- What it does: closes the battery compartment of a small remote control. Children must not be able to open it without a screwdriver.
- Datum: the remote's flat underside, z = 0, z into the case; x along the remote.
- Recess: x = -21.1 to 42.1, y = ±13.6, corners of 2 mm radius, with a shelf round it at z = 3.8.
- Boss for one 2.2 mm screw at (-16, 0), its face at z = 3.8. The screw's head is 4.2 mm across and 1.8 mm high and must not scratch a table.
- Two LR03 cells, 10.3 mm across, lie at y = ±5.6 with their axes at z = 6.8, from x = -8 to 36.3.
- Indoor use; 200,000 a year.

The cells reach down to z = 1.65, well into the 3.8 mm recess, so the door must be a shallow tray. Its skin is 1.5 mm thick, which leaves 0.15 mm under the cells. A rim 1.3 mm thick at the outside stands up to the shelf and stiffens the skin.

It is 62.3 x 26.6 mm without its tongues, about 0.3 mm clear on the long sides. The end at x = 41.5 stands back 0.6 mm, because the mould's gate leaves its scar there, between the tongues.

One screw holds it, and it needs a tool. Its head sinks into a 4.8 mm counterbore and stays 0.5 mm below the surface, on a 1.5 mm seat inside a 7.4 mm boss. Two tongues hold the far end. Without them the rim only lies on the shelf, held by the door's stiffness, and a fingernail lifts it: 5 N at this end bends the door out by about 4 mm, clear of the recess, so a child can get at the cells without a screwdriver. The tongues, at y = ±7, are 6 mm wide and 3 mm long, from z = 1.6 to 3.1, and reach 2.4 mm in over the case's 1.5 mm floor. The door can slide back 0.3 mm at most, so 2.1 mm stay behind the floor, and the end lifts only 0.1 mm before they bear. 5 N midway between them then loads their roots with at most 5 x 3 / (2 x 6 x 1.5² / 6) = 3.3 MPa. At a corner the door's other side bears on the shelf, and the nearer tongue takes 5 x 26.6 / 20.3 = 6.6 N: at most 6.6 x 3 / (6 x 1.5² / 6) = 8.8 MPa, and ABS bears about 40.

The case's designer is asked for a window for each tongue in the end wall of the recess, 7 mm wide, from x = 41.8 to 45 and from z = 1.5 up through the top of that wall, so that the upper half of the case's mould forms it without a slide. Without these windows the door doesn't go in. Each takes 0.3 mm off the shelf, which lets the halves of that mould close on a slope of 4°; the door's rim still lies wholly under the shelf.

The door is put in tilted, tongues first, and swung shut. Its own mould parts at z = 1.6, the tongues' undersides, and its outside narrows by 1° both ways from there, so the tongues make no undercut. ABS in a two-plate mould suits this open shape.

CAD program (CadQuery, mm):

```python
"""Remote hatch."""

import math
import cadquery as cq


def tan(degrees):
    return math.tan(math.radians(degrees))


DRAFT = 1
FINE_DRAFT = 0.6
SMALL_CLEAR = 2.4
GATE_SUNK = 0.6
HATCH, HATCH_Z, HATCH_SCREW = (-21, 42, -13.5, 13.5), 3.8, (-16, 0)
TONGUES, TONGUE_W, TONGUE_L, TONGUE_Z, TONGUE_T = (7, -7), 6, 3, 1.6, 1.5  # TONGUES: their y; they reach in over the case's floor


def prism(x0, x1, y0, y1, r, z0, z1):
    """The rounded outline at z0, drawn to z1 and narrowing by the draft."""
    outline = cq.Sketch().rect(x1 - x0, y1 - y0).vertices().fillet(r)
    return (
        cq.Workplane("XY", origin=((x0 + x1) / 2, (y0 + y1) / 2, z0))
        .workplane(invert=z1 < z0)
        .placeSketch(outline)
        .extrude(abs(z1 - z0), taper=DRAFT)
    )


def make_remote_hatch():
    x0, x1, y0, y1 = HATCH
    end = x1 - GATE_SUNK + 0.1  # the end with the gate's scar stands back
    outline = (x0 + 0.2, end, y0 + 0.2, y1 - 0.2, 2)
    hatch = prism(*outline, TONGUE_Z, 0)  # the mould parts at the tongues' undersides
    hatch = hatch.union(prism(*outline, TONGUE_Z, HATCH_Z))

    tongues = (
        cq.Workplane("XY", origin=(0, 0, TONGUE_Z))
        .pushPoints([(end + (TONGUE_L - 0.5) / 2, y) for y in TONGUES])
        .rect(TONGUE_L + 0.5, TONGUE_W)
        .extrude(TONGUE_T, taper=DRAFT)
    )
    hatch = hatch.union(tongues)
    hatch = hatch.cut(prism(x0 + 1.5, x1 - 1.8, y0 + 1.5, y1 - 1.5, 1, HATCH_Z, 1.5))

    boss_h = HATCH_Z - 1
    boss = (
        cq.Workplane("XY", origin=(*HATCH_SCREW, 1))
        .circle(7.4 / 2 + boss_h * tan(FINE_DRAFT))
        .extrude(boss_h, taper=FINE_DRAFT)
    )
    screw = cq.Workplane("XY", origin=(*HATCH_SCREW, 0))
    head = screw.circle(4.8 / 2).extrude(HATCH_Z - 1.5, taper=DRAFT)
    hole = screw.circle(SMALL_CLEAR / 2).extrude(HATCH_Z)
    return hatch.union(boss).cut(head).cut(hole)


result = make_remote_hatch()
```
